The inner half of a dancing robot's left boot. Sizes are t toward the toe, h above the floor and w inward from the joint with the outer half.

- Outer half: 4.4 mm spigots at (t 41, h 13) and (t -15, h 27). A third passes through the leg at (0, 48.5) and ends at w 6.2. Screws: 2.3 x 8 mm, from this side.
- Leg bar: enters from above, t -4.4 to 3.1, half width 5, foot at h 36.8. It brings about 40 N when the boot is held in mid stroke.
- Axles: t 22 and -27, h 6.5. On each, a 13 mm tyre at w 12.2 to 15.7, an 11 mm ratchet wheel to 17.7 and a 4.5 mm stub to 20.5. Wheels may roll forward only.
- Instep insert: seat falls toward the toe at 23.5 degrees from (27.5, 33.4), with a 4.8 mm boss 11 mm along and a 2.6 mm peg at 19. The screw in the boss has an 8 mm washer head, 1.65 mm under the seat.
- The boot rocks 5 degrees. The other boot passes, so keep within w 26.
- 200,000 a year.

One moulding in ABS can be shell, bearing and pawl at once, as long as each feature lies along the pull. The shell's walls are 1.2 mm at the toe, 1.3 mm at the heel and 1.4 to 1.5 mm elsewhere.

Each stub runs in a blind slot 4.75 mm high and 5.45 mm long, so the axle can shift 0.9 mm. When the foot pushes back, the axle moves toward the toe and the ratchet meets a fixed edge, about 0.5 mm deep. When the foot swings forward, it moves away and rolls. No separate pawl or spring is needed.

With the boot flat and the stubs at the top of their slots, the sole is about 1.1 mm off the floor at the joint and 1.3 mm at its edge, w 24.8. When the boot rocks 5 degrees sideways onto the tyre's edge at w 15.7, the sole's edge drops 0.8 mm and still clears by about 0.5 mm, so the tyres still carry the boot. The sole rises toward the toe.

A pocket and a cross rib hold the leg bar, and the screw at h 48.5 ties it in through both halves. All three screw heads sit in recesses on this side, where the other boot hides them. Half-round seats in the instep wall take the insert's boss and peg, with the screw's washer head behind the wall, so closing the boot traps it.

The part in CadQuery (millimetres):

```python
"""Boot inner left. In the result X is t, Y is h and Z is w.

The sizes and forms below are drawn with X toward the heel; the last line mirrors them.
"""

import math
import cadquery as cq


def sin(angle):
    return math.sin(math.radians(angle))


def cos(angle):
    return math.cos(math.radians(angle))


def tan(angle):
    return math.tan(math.radians(angle))


WALL = 1.5
DRAFT = 1.5
TOP = 56  # tools and ribs run out to this height, past every shell
WASHER_D = 8
CLEAR = 2.6
BOSS, SPIGOT, SPIGOT_LONG = 4.8, 4.4, 1.2
WELL, WELL_BORE, WELL_FLOOR = 7.6, 5, 3.2
BAR_W = 10
BAR_T = 6.2
BAR_BACK = 4.4
BOOT = ((0, -52, 28, 23.4, 2.8, 5), (12, -52, 26.5, 23.6, 2.8, 4.6), (22, -52.5, 24.5, 23.4, 2.8, 3.8), (30, -42, 23, 22.5, 2.6, 3.2), (37, -30.5, 21, 20.6, 2.6, 2.8),
        (42, -21.5, 19, 17.8, 2.3, 2.4), (45.5, -15, 16.5, 15, 2.1, 2.1))
CUFF = ((38, -16.8, 16.5, 16, 2.1), (50, -12.8, 13.2, 13.6, 2.1), (62, -8.3, 9.8, 11.2, 2.1))
HEEL = ((-1, -50, 43.4, 24.2, 5, 9), (12, -50, 38, 24.2, 5, 9), (24, -50, 31, 23.9, 5, 9))
HEEL_EDGE = [(-30, -3), (-30, 18), (-8, 13.5), (5, 12.5), (12, 21), (48, 21), (48, -3)]
TOE = ((-1, -59.5, -6, 24, 2.4, 5), (12, -59.3, -6, 24, 2.4, 5), (24, -56.4, -6, 23.6, 2.4, 5))
TOE_EDGE = [(-64, -3), (-64, 22.3), (-40, 22.3), (-35, 18.5), (-29, 18.5), (-26, 11), (-26, -3)]
BAND, BAND_RISE = [(-64, -3), (-64, 12.3), (-21, 10), (-19, 8), (-19, -3)], 0.8
SOLE = [(-66, 5.2), (-30, 1.2), (48, 1.2), (48, 61.3), (-66, 61.3)]
TONGUE, TONGUE_RISE = [(-34, 36.5), (-26.5, 33), (-6, 21), (4, 30), (4, 48), (-34, 48)], 0.7
INSTEP_FOOT, INSTEP_LEAN = (-27.5, 33.4), 23.5
BOOT_CAP_PEGS = (11, 19)
BOOT_SCREWS, CUFF_SCREW = [(-41, 13), (15, 27)], (0, 48.5)
ROLLERS = (-22, 27)
ROLLER_D = 13
ROLLER_FLOAT = 0.7
TYRE_X = 12.2
TYRE_W = 3.5
STUB_D = 4.5
STUB_LONG = 2.8
RATCHET_D = 11
RATCHET_W = 2


def flowing(rows, count):
    """Rows at even steps, on smooth curves that pass through the given ones and never overshoot them."""
    steps = [math.hypot(b[0] - a[0], max(abs(q - p) for p, q in zip(a[1:4], b[1:4]))) for a, b in zip(rows, rows[1:])]
    rates = [[(q - p) / h for p, q in zip(a, b)] for a, b, h in zip(rows, rows[1:], steps)]
    slopes = [rates[0], *([2 * p * q / (p + q) if p * q > 0 else 0 for p, q in zip(a, b)] for a, b in zip(rates, rates[1:])), rates[-1]]
    run, out = [0], []
    for step in steps:
        run.append(run[-1] + step)
    for i in range(count):
        s = run[-1] * i / (count - 1)
        k = min(sum(r <= s for r in run), len(steps)) - 1
        t, h = (s - run[k]) / steps[k], steps[k]
        out.append([(1 + 2 * t) * (1 - t) ** 2 * a + t * (1 - t) ** 2 * h * p + t * t * (3 - 2 * t) * b + t * t * (t - 1) * h * q
                    for a, b, p, q in zip(rows[k], rows[k + 1], slopes[k], slopes[k + 1])])
    return out


def grown(rows, grow, count=16):
    """The rows of the same form with a layer of that thickness put on all round, or taken off."""
    fine, out = flowing(rows, 60 * (count - 1) + 1), []
    first, last = fine[0][0], fine[-1][0]
    for row in fine[::60] if grow else []:
        y = first - grow + (row[0] - first) * (last - first + 2 * grow) / (last - first)
        near = [(r, math.copysign(math.sqrt(max(grow ** 2 - (r[0] - y) ** 2, 0)), grow)) for r in fine if abs(r[0] - y) <= abs(grow) + 1e-9]
        pick = max if grow > 0 else min
        out.append([y, -pick(d - r[1] for r, d in near), pick(r[2] + d for r, d in near), max(pick(r[3] + d for r, d in near), 0.5), *row[4:]])
    return out or fine[::60]


def arch(slope, tilt, y, x0, x1, high, *full):
    """One section of a hull: an arch over x0 to x1 that leans in by slope and along Y by tilt. full: 2 is an ellipse, 4 nearly square."""
    mid, half = (x0 + x1) / 2, (x1 - x0) / 2
    lean = min(slope * high, 0.4 * half)
    points = []
    for k in range(13):
        across, up, power = cos(15 * k), abs(sin(15 * k)) * (k < 12), full[-1 if k < 6 else 0]
        reach = (abs(across) ** power + up ** power) ** (-1 / power)
        points.append(cq.Vector(mid + (half - lean * up * reach) * across * reach, y + tilt * high * up * reach, high * up * reach))
    ways = [cq.Vector(-lean, way * high * tilt, way * high) * math.radians(15) for way in (1, -1)]
    curve = cq.Edge.makeSpline(points, tangents=ways, parameters=list(range(13)), scale=False)
    return cq.Wire.assembleEdges([curve, cq.Edge.makeLine(points[-1], points[0])])


def hull(rows, grow=0.0):
    """Half of a sculpted form, standing on the parting plane XY: lofted along Y through rows (y, x0, x1, height, fullness)."""
    rows = grown(rows, grow)
    near = [(rows[max(k - 1, 0)], rows[min(k + 1, len(rows) - 1)]) for k in range(len(rows))]
    steep = [min(math.hypot(1, max(abs(b[1] - a[1]), abs(b[2] - a[2])) / (b[0] - a[0])), 3) for a, b in near]
    tilts = [tan(0.7) * (1 - 2 * k / (len(rows) - 1)) for k in range(len(rows))]  # draft for both ends
    form = cq.Solid.makeLoft([arch(tan(DRAFT) * s, tilt, *row) for row, s, tilt in zip(rows, steep, tilts)])
    skin = max(form.Faces(), key=lambda f: f.Area())
    edges = sorted(skin.Edges(), key=lambda e: e.Center().y)
    ends, feet = [edges[0], edges[-1]], edges[1:-1]
    chords = [cq.Edge.makeLine(e.startPoint(), e.endPoint()) for e in ends]
    flats = [cq.Face.makeFromWires(cq.Wire.assembleEdges(loop)) for loop in ([*chords, *feet], *([e, c] for e, c in zip(ends, chords)))]
    return cq.Workplane(obj=cq.Solid.makeSolid(cq.Shell.makeShell([skin, *flats])).fix())


def outline(points, z=0.0, grow=0.0):
    """A closed outline with a corner at each point, moved out by grow."""
    points = [cq.Vector(*p) for p in points]
    way = math.copysign(1, sum(a.cross(b).z for a, b in zip(points, points[1:] + points[:1])))
    moved = []
    for before, p, after in zip(points[-1:] + points[:-1], points, points[1:] + points[:1]):
        a, b = ((q - r).normalized().cross(cq.Vector(0, 0, way)) for q, r in ((p, before), (after, p)))
        moved.append(p + (a + b) * (grow / (1 + a.dot(b))) + cq.Vector(0, 0, z))
    return cq.Wire.makePolygon(moved, close=True)


def prism(points, z0, z1, draft, grow=0.0, true_at=0.0):
    """An outline drawn along the pull from z0 to z1. It has its size at true_at, and narrows upward by the draft."""
    return cq.Workplane(obj=cq.Solid.makeLoft([outline(points, z, grow - (z - true_at) * tan(draft)) for z in (z0, z1)], True))


def peg(d, z0, z1, draft=0.5):
    """A round peg, or the pin that cores a hole: d across at z0, narrowing toward z1 by the draft."""
    at, long = cq.Vector(0, 0, z0), z1 - z0
    return cq.Workplane(obj=cq.Solid.makeCone(d / 2, d / 2 - long * tan(draft), long, at) if draft else cq.Solid.makeCylinder(d / 2, long, at))


def block(wide, long, z0, z1, r=0.0, draft=0.5):
    """A block with corners of radius r: wide by long at z0, narrowing toward z1 by the draft."""
    less = (z1 - z0) * tan(draft)
    low = cq.Sketch().rect(wide, long)
    high = cq.Sketch().rect(wide - 2 * less, long - 2 * less)
    if r:
        low = low.vertices().fillet(r)
        high = high.vertices().fillet(r - less)
    return (
        cq.Workplane(origin=(0, 0, z0))
        .placeSketch(low, high.moved(cq.Location(cq.Vector(0, 0, z1 - z0))))
        .loft(ruled=True)
    )


def sideways(points, wide):
    """An outline of (Y, Z) drawn right across along X."""
    return cq.Workplane("YZ", origin=(-wide / 2, 0, 0)).polyline(points).close().extrude(wide)


def trough(d, x0, x1, draft=2):
    """Half a cylinder along X on the parting plane, with drafted ends: a bearing seat, or the boss round it."""
    less = d / 2 * tan(draft)
    return (
        cq.Workplane()
        .polyline([(x0, 0), (x1, 0), (x1 - less, d / 2), (x0 + less, d / 2)])
        .close()
        .revolve(180, (0, 0, 0), (1, 0, 0))
    )


def well(z0=0.0):
    """The tube round a screw's recess, with the socket for the spigot and the screw's hole."""
    return (
        peg(WELL, z0, TOP, -0.5)
        .cut(peg(SPIGOT + 0.3, z0, z0 + SPIGOT_LONG))
        .cut(peg(CLEAR, z0, z0 + WELL_FLOOR + 0.3, 0))
    )


def recess(z0=0.0):
    return peg(WELL_BORE, z0 + WELL_FLOOR, TOP, -0.5)


def cap_keys(pegs):
    """Half seats for an insert's screw boss and its peg, through a wall that lies below X = 0, and a lead-in for the screw's washer."""
    lead_in = (
        sideways([(WALL - 0.5, 0), (WALL + 1, 0), (WALL + 1, 1.8), (WALL + 0.1, 1.8)], WASHER_D + 0.6)
        .rotate((0, 0, 0), (0, 0, 1), 90)
        .translate((0, pegs[0], 0))
    )
    return [*(trough(d + 0.3, -4, 0.2, 3).translate((0, at, 0)) for at, d in zip(pegs, (BOSS, 2.6))), lead_in]


def sole(grow=0.0):
    return prism(SOLE, 0, 34, draft=0.6, grow=grow)


def on_instep(along, up=0.0):
    return INSTEP_FOOT[0] - along * cos(INSTEP_LEAN) - up * sin(INSTEP_LEAN), INSTEP_FOOT[1] - along * sin(INSTEP_LEAN) + up * cos(INSTEP_LEAN)


def instep(grow=0.0):
    return prism([on_instep(0), on_instep(0, 16), on_instep(36, 16), on_instep(36)], 0, 30, draft=-0.6, grow=grow)


def heel(grow=0.0):
    return hull(HEEL, grow).intersect(prism(HEEL_EDGE, 0, 30, draft=1, grow=grow))


def boot_skin():
    part = (
        hull(BOOT)
        .union(hull(BOOT, TONGUE_RISE).intersect(prism(TONGUE, 0, 30, draft=1)))
        .cut(instep())
        .union(hull(CUFF, 0.3))
        .union(heel())
        .union(hull(TOE).intersect(prism(TOE_EDGE, 0, 30, draft=1)))
        .union(hull(TOE, BAND_RISE).intersect(prism(BAND, 0, 30, draft=1)))
    )
    for x, y in BOOT_SCREWS:
        part = part.cut(recess().translate((x, y, 0)))
    return part.cut(recess(BAR_W / 2).translate((*CUFF_SCREW, 0))).intersect(sole())


def roller_seat():
    """A boss with the slot in which the roller's stub floats, and the edge whose near-radial underside catches the ratchet."""
    rim, face = TYRE_X + TYRE_W + 0.4, TYRE_X + TYRE_W + RATCHET_W + 0.3
    slot = block(STUB_D + 0.25 + ROLLER_FLOAT, STUB_D + 0.25, face, face + STUB_LONG + 0.1, STUB_D / 2, 0.55)
    edge = -RATCHET_D / 2 - 0.25
    return [block(STUB_D + 3.2 + ROLLER_FLOAT, STUB_D + 3.2, face, 30, 3.3, -0.6).cut(slot).translate((-ROLLER_FLOAT / 2, 0, 0)),
            prism([(edge, 0.1), (edge - 1.3, 1.4), (edge - 3, 1.4), (edge - 3, -6), (edge - 1.3, -6), (edge - 1.3, -0.65), (edge, -0.35)], rim, 30, draft=-0.6, true_at=rim + 1)]


def boot_room():
    bar = BAR_W / 2
    part = (
        hull(BOOT, -WALL + 0.1)
        .cut(instep(WALL))
        .union(hull(CUFF, 0.3 - WALL))
        .union(hull(BOOT, TONGUE_RISE - WALL).intersect(prism(TONGUE, 0, 30, draft=1, grow=-WALL).cut(instep(WALL))))
        .union(hull(TOE, -WALL + 0.3).intersect(prism(TOE_EDGE, 0, 30, draft=1, grow=-WALL)))
        .union(hull(TOE, BAND_RISE - WALL + 0.1).intersect(prism(BAND, 0, 30, draft=1, grow=-WALL)))
        .union(heel(-WALL + 0.2))
        .intersect(sole(-WALL))
        .union(prism([(-BAR_T / 2 - 0.1, 58), (-BAR_T / 2 - 0.1, 62.4), (BAR_BACK + 0.05, 62.4), (BAR_BACK + 0.05, 58)], 0, bar + 0.1, draft=3, true_at=4.5))
    )
    for key in cap_keys(BOOT_CAP_PEGS):
        part = part.union(key.rotate((0, 0, 0), (0, 0, 1), 90 + INSTEP_LEAN).translate((*INSTEP_FOOT, 0)))
    gap = block(BAR_BACK + BAR_T / 2 + 0.3, 4, 0, bar + 0.1).translate(((BAR_BACK - BAR_T / 2) / 2, 0, 0))
    part = part.cut(block(18, 1, 0, 30, draft=-0.6).cut(gap).translate((0, 39, 0)))  # steadies the bar's end
    for x in ROLLERS:
        part = part.union(block(ROLLER_D + 1.4, 4.8, 0, TYRE_X + TYRE_W + RATCHET_W + 0.2, draft=2.5).translate((x - ROLLER_FLOAT / 2, 2.1, 0)))
        for solid in roller_seat():
            part = part.cut(solid.translate((x, ROLLER_D / 2, 0)))
    for x, y in BOOT_SCREWS:
        part = part.cut(well().translate((x, y, 0)))
    return part.cut(well(bar).translate((*CUFF_SCREW, 0)))


result = boot_skin().cut(boot_room()).mirror("YZ")
```
